It carries a robot joint's 204 Nm peak from reducer to next link, and wires through the motor. Depths from the housing's front; angles from the key.

- Reducer output ring: Ø75, face at −1.5; eight M5 on Ø56 from 0°, for M5 × 10 screws; four Ø5.2 dowel holes on Ø56 from 67.5°. Centring bore Ø18 from 4 to 8.5. The fixed ring beside it starts at 3.5.
- Next link: Ø98 socket, mouth at +2, Ø97 below −7, floor at −10; 18 radial M4 at −3.9 from 10°; keyway for a Ø3 pin at −0.2; sealed by an O-ring.
- Motor shaft, turning: bore Ø18.
- At the tail: a 15 × 21 × 4 bearing from 92.7, then an Ø15 encoder hub, and an M15 × 0.5 nut ending at 108.
- Grommets for a 12 mm bore at both ends.

Flange and tube are one piece, turned from 6061-T6 bar, so the encoder at the tail reads the flange itself, with no joint between them to slip. Much of the bar becomes chips.

The tube is Ø17 / 12, which leaves 0.5 mm all round in the motor shaft. At the tail it drops to Ø15 for bearing, hub and nut.

A short Ø18 pilot alone centres the flange in the reducer. Its web is 5 mm thick, with eight M5 screws. Four Ø5 dowels are pressed into the web and bedded in the reducer's wider holes. If they carried all 204 Nm, each would take 1.8 kN, or 93 MPa in shear.

The outer ring is 11 mm thick, enough for blind M4 threads 7.3 mm deep. Its nose is 1 mm smaller, so the O-ring passes the screw holes untouched.

The part in CadQuery (millimetres):

```python
"""Output flange 25."""

import cadquery as cq

CLEAR = {2: 2.4, 2.5: 2.9, 3: 3.4, 4: 4.5, 5: 5.5, 6: 6.6, 8: 9}
LEAD_IN = 0.5
SLIP, SNUG = 0.01, 0.02  # play a side: an H7/g6 pilot, an H7/g6 spigot
DOWEL_GRIP = 0.02  # across: a hub dowel's grip in the flange
COLLAR_WALL = 4
SPIGOT_WALL = 11
BAND_WALL = 1
SEAM_THREAD = 7.3
SCREW_IN, STEP_IN = 5.9, 8.5  # from the collar's end to the screws, and to the step in its bore
KEY = 3
KEY_IN = 2.2
KEY_OUT = 1.2
LAP = 2
NOSE, NOSE_STEP, CORD_AT = 3.5, 0.5, 1.8  # the spigot's nose is smaller, so that its O-ring passes the screw holes untouched
CORD_GROOVE = 1.4
CORD_DEPTH = 0.75
GEAR_FRONT, INNER_SEAL_AT, END_TURNS, PLATE = 3.5, 8.5, 3, 4.5  # the first two count from the housing's front
FLANGE_BACK = GEAR_FRONT - 1
SHAFT_SEAL, SEAL_STOP, BEARING_LIP, ROTOR_GAP = 4, 1, 1.5, 0.5
COVER = SHAFT_SEAL + SEAL_STOP
WASHER_STRIP = 0.25
TAIL_END = 10.7
TAIL_WIDTH = 4
STANDOFF = 14
BOARD = 1.6
RING_NUT = 2
RING_NUT_PITCH = 0.5
CHIP_GAP = 1.4
ENCODER_RING = 1
HUB_WASHER_ROOM = WASHER_STRIP + RING_NUT_PITCH
HUB_PLATE = 1.3
JOINT_RING_AT = STANDOFF + BOARD + CHIP_GAP
BEAD, BEAD_AT, BEAD_WIDTH = 0.3, 2.8, 1.3  # on the grommets

# The seam
seam_r, seam_screws, seam_thread = 54, 18, 4
seam_bore = seam_r - BAND_WALL - COLLAR_WALL
seam_depth = STEP_IN + NOSE

# The core
bearing_width = 7
tube, tube_end, tube_bore = 8.5, 7.5, 6  # radii

# The joint size; z runs along the axis from the housing's front face to the cap
web = 37.5  # the reducer's seat ends here
pitch_r = 32
cup = 34  # the long cup, from its boss to the back of the rigid ring
roller = 3.5
hub_count, hub_thread, hub_length, hub_r = 8, 5, 10, 28
stack = 25

cup_at = web - cup
hub_face = cup_at - hub_thread
recess = cup_at - hub_length
dowel_seat = hub_thread - DOWEL_GRIP
pilot = tube + 0.5
pocket = (pilot + 0.5, pitch_r + 2 + roller + 0.5)
stack_at = web + COVER + bearing_width + BEARING_LIP + ROTOR_GAP
deck = stack_at + stack + END_TURNS + 2 + PLATE
tail_at = deck + TAIL_END - TAIL_WIDTH
hub_top = deck + JOINT_RING_AT + ENCODER_RING + HUB_PLATE
tube_top = hub_top + HUB_WASHER_ROOM + RING_NUT


def ring(inner, outer, low, high):
    return cq.Workplane("XY", origin=(0, 0, low)).circle(outer).circle(inner).extrude(high - low)


def tapped(r, z, d, depth):
    """A plain hole that goes inward from a cylinder of radius r, on the x side."""
    return cq.Workplane("YZ", origin=(r + 0.5, 0, z)).circle(d / 2).extrude(-(depth + 0.5))


# Its tube is centred in the cup's boss and carries the wires through the motor; the tail bearing and the joint encoder sit on its end.
spigot_r = seam_bore - SNUG
nose_r = spigot_r - NOSE_STEP
spigot_step = LAP - (STEP_IN - 0.2)
spigot_end = LAP - seam_depth
end_r = tube_end - SLIP / 2

flange = (
    cq.Workplane("XZ")
    .polyline([
        (tube_bore, recess),
        (seam_bore - SPIGOT_WALL, recess),
        (seam_bore - SPIGOT_WALL, spigot_end),
        (nose_r - 0.3, spigot_end),
        (nose_r, spigot_end + 0.3),
        (nose_r, spigot_step - NOSE_STEP),
        (spigot_r, spigot_step),
        (spigot_r, FLANGE_BACK - LEAD_IN),
        (spigot_r - LEAD_IN, FLANGE_BACK),
        (pilot - SLIP, FLANGE_BACK),
        (pilot - SLIP, INNER_SEAL_AT - 1.5),
        (tube, INNER_SEAL_AT - 1),
        (tube, tail_at),
        (end_r, tail_at),
        (end_r, tube_top - 0.3),
        (end_r - 0.3, tube_top),
        (tube_bore, tube_top),
    ])
    .close()
    .revolve(360, (0, 0), (0, 1))
)

# For an O-ring in the spigot
cord_r = seam_bore - NOSE_STEP
cord_z = LAP - (STEP_IN + CORD_AT)
flange = flange.cut(ring(cord_r - CORD_DEPTH, cord_r, cord_z - CORD_GROOVE / 2, cord_z + CORD_GROOVE / 2))

flange = flange.cut(ring(*pocket, hub_face, GEAR_FRONT))  # for the nose of the reducer's output ring

flange = (
    flange.copyWorkplane(cq.Workplane("XY"))
    .polarArray(hub_r, 0, 360, hub_count)
    .hole(CLEAR[hub_thread])
)

# In every second gap between the hub's screws. The pilot alone centres the flange; its dowels are bedded in the reducer's wider holes,
# so that all go in, none has backlash, and together they bear the peak torque.
flange = (
    flange.copyWorkplane(cq.Workplane("XY"))
    .polarArray(hub_r, 1.5 * 360 / hub_count, 360, hub_count // 2)
    .hole(dowel_seat)
)

bead = recess + BEAD_AT
flange = flange.cut(
    cq.Workplane("XY", origin=(0, 0, bead - BEAD_WIDTH / 2)).circle(tube_bore + BEAD).extrude(BEAD_WIDTH)
)

# The screws of the seam
screw_hole = tapped(seam_bore, LAP - SCREW_IN, seam_thread, SEAM_THREAD)
for k in range(seam_screws):
    flange = flange.cut(screw_hole.rotate((0, 0, 0), (0, 0, 1), (k + 0.5) * 360 / seam_screws))

flange = flange.cut(tapped(seam_bore, LAP - KEY_IN, KEY, 2 * KEY - KEY_OUT))

result = flange
```
